A crane lifts an underwater vehicle by two straps round its aluminium hull. Design the strap; 24 a year.

- Hull: 323.85 diameter. At 600 m its radius shrinks by 0.2.
- Between hull and strap lies a rubber liner, 3 thick, to be squeezed by 0.6. It also keeps unlike metals apart.
- Two steel lifting lugs meet over the top. Their feet are 50 wide, have the strap's inner radius and end 16 degrees either side of the top. Screws between the lugs draw the strap tight.
- Worst load: 3.9 kN upward on each lug, with the vehicle full of water at 2 g.
- Always in salt water or spray.

Squeezed to 2.4 mm, the liner puts the strap's inside at radius 164.3. The strap is 50 mm wide, like the lugs' feet, and leaves 32 degrees open at the top for them.

Salt water and a welded joint call for 316 steel. A straight strip is laser-cut and rolled, then a lug is butt-welded to each end, so no holes weaken it.

The worst place is beside the lug, where the strap runs only 16 degrees off level. To lift 3.9 kN there it must pull with 3.9 / sin 16° = 14 kN. In 50 x 3 mm that is 94 MPa, against about 205 MPa yield. A 1.5 mm strip would reach 188 MPa and leave almost nothing for the tightening.

At depth the hull draws in by 0.2 mm, a third of the liner's squeeze, so the strap stays tight.

CAD program (OpenSCAD, mm):

```openscad
// Lifting band. A strap round the hull; a lug is butt-welded to each end.

$fn = 360;

HULL_D = 323.85;
R = HULL_D / 2;
TOP = 90;
BAND_W = 50;
BAND_T = 3;
LINER_T = 3;
LINER_SQUEEZE = 0.6;  // at 600 m the hull's radius shrinks by 0.2
BAND_R = R + LINER_T - LINER_SQUEEZE;
LUG_ANGLE = 16;

function polar(r, angle) = [r * cos(angle), r * sin(angle)];

module band(inner, thickness, open_angle) {
    linear_extrude(BAND_W, center = true)
        difference() {
            circle(inner + thickness);
            circle(inner);
            polygon([[0, 0], polar(HULL_D, TOP - open_angle), polar(HULL_D, TOP + open_angle)]);
        }
}

band(BAND_R, BAND_T, LUG_ANGLE);
```
